A hand trolley lifts quartz wafer boats in a furnace loader. This platform carries the boat supports, and a cam below raises it.

Positions in mm from its centre, seen from below, x right, y up:
- Four 12 mm guide posts at (±105, ±14), parallel within ball bushings; 8-32 screws reach 6.2 past their feet.
- By 6-32 screws reaching 5.6 at most:
  - wear plate (±13, 11.6)
  - keepers (-56.5, -22), (61, 0)
  - rail, 257 long, outer face y -46.8, at (±125.5, -43.8)
  - lugs, outer faces x ±142.2, y 46.8, at (±138.6, 43.8)
  - on top, supports 268 long, outer faces y ±32.7, at (±40, ±25), (±120, ±25)
- No screw end stands out.
- 30 N set 90 mm lengthwise from the cam bends it 0.2 mm at most; 60 N standing does no damage.
- Thickness up to 11 mm, mass 0.6 kg.
- Clean room, wiped with isopropanol; no paint or zinc.
- 60 a year.

Posts stand parallel only on a flat face, so I use 6.35 mm cast tooling plate, which is sold flat. Its faces stay as they are; only the outline is milled and the threads are cut.

Taken as a cantilever from the cam, weakened by the post holes, it bends 30 x 90³ / (3 x 70,000 x 1,820) = 0.06 mm. 60 N at a support's end gives 60 x 134 / 573 = 14 MPa. Aluminium weighs 0.45 kg here; steel would weigh 1.3 kg.

All 20 holes are tapped through, for screws from either face. The longest reach ends 0.15 mm inside.

The outline runs flush with rail and lugs. From 257 mm at the front it widens to 284.4 mm at y = -33, just outside the support, which is therefore backed over its whole length. The inside corners have a 4.5 mm radius for the end mill.

It is hard anodised instead of painted, with the threads masked to keep their size.

The part in FreeCAD (millimetres):

```python
"""Platform, lying upside down: its lower face is at z = 0, the face under the boat supports at z = -PLATE_T."""

import FreeCAD as App
import Part
from FreeCAD import Vector

NO_6 = (3.5, 0.794, 2.7)  # 6-32 UNC
NO_8 = (4.17, 0.794, 3.4)  # 8-32 UNC
CORNER_R = 0.5
BUSHING_X = 105
BUSHING_Y = 14
SLOT_Y = 11.6
PLATE_T = 6.35
PLATE_L, PLATE_W, PLATE_STEP_Y, PLATE_R = 284.4, 93.6, -33, 4.5
RAIL_L = 257
FRONT_SCREW_X, REAR_SCREW_X, CORNER_Y = 125.5, 138.6, 43.8
WEAR_PITCH = 26
SUPPORT_Y = 25
SUPPORT_PITCH = 80
SUPPORT_HOLES = 4
KEEPER_OFFSET = 6
CROSS_SCREW, CROSS_BOLT = (-62.5, -22), (55, 0)  # the keepers stand KEEPER_OFFSET further along x
POSTS = [(i * BUSHING_X, j * BUSHING_Y) for i in (-1, 1) for j in (-1, 1)]
FRONT_CORNERS = [(i * FRONT_SCREW_X, -CORNER_Y) for i in (-1, 1)]
REAR_CORNERS = [(i * REAR_SCREW_X, CORNER_Y) for i in (-1, 1)]
KEEPERS = [(x + KEEPER_OFFSET, y) for x, y in (CROSS_SCREW, CROSS_BOLT)]
WEAR_SCREWS = [(i * WEAR_PITCH / 2, SLOT_Y) for i in (-1, 1)]
SUPPORT_ROW = [((n - (SUPPORT_HOLES - 1) / 2) * SUPPORT_PITCH, 0) for n in range(SUPPORT_HOLES)]
SUPPORT_SCREWS = [(x, j * SUPPORT_Y) for j in (-1, 1) for x, _ in SUPPORT_ROW]
PLATE_HOLES = FRONT_CORNERS + REAR_CORNERS + KEEPERS + WEAR_SCREWS + SUPPORT_SCREWS


def upright_edges(shape):
    return [e for e in shape.Edges if abs(e.CenterOfMass.z + PLATE_T / 2) < 1e-4]


def hole(x, y, diameter):
    return Part.makeCylinder(diameter / 2, PLATE_T + 2, Vector(x, y, -PLATE_T - 1))


outline = [
    (-RAIL_L / 2, -PLATE_W / 2),
    (RAIL_L / 2, -PLATE_W / 2),
    (RAIL_L / 2, PLATE_STEP_Y),
    (PLATE_L / 2, PLATE_STEP_Y),
    (PLATE_L / 2, PLATE_W / 2),
    (-PLATE_L / 2, PLATE_W / 2),
    (-PLATE_L / 2, PLATE_STEP_Y),
    (-RAIL_L / 2, PLATE_STEP_Y),
]
points = [Vector(x, y, -PLATE_T) for x, y in outline]
plate = Part.Face(Part.makePolygon(points + points[:1])).extrude(Vector(0, 0, PLATE_T))

# Inside corners of the step
inner = [
    e for e in upright_edges(plate)
    if abs(abs(e.CenterOfMass.x) - RAIL_L / 2) < 1e-4
    and abs(e.CenterOfMass.y - PLATE_STEP_Y) < 1e-4
]
plate = plate.makeFillet(PLATE_R, inner)

# Outside corners
outer = [
    e for e in upright_edges(plate)
    if abs(abs(e.CenterOfMass.x) - PLATE_L / 2) < 1e-4
    or abs(e.CenterOfMass.y + PLATE_W / 2) < 1e-4
]
plate = plate.makeFillet(CORNER_R, outer)

holes = [hole(x, y, NO_6[0]) for x, y in PLATE_HOLES]
holes += [hole(x, y, NO_8[0]) for x, y in POSTS]
plate = plate.cut(holes)

result = plate
Part.show(result)
```
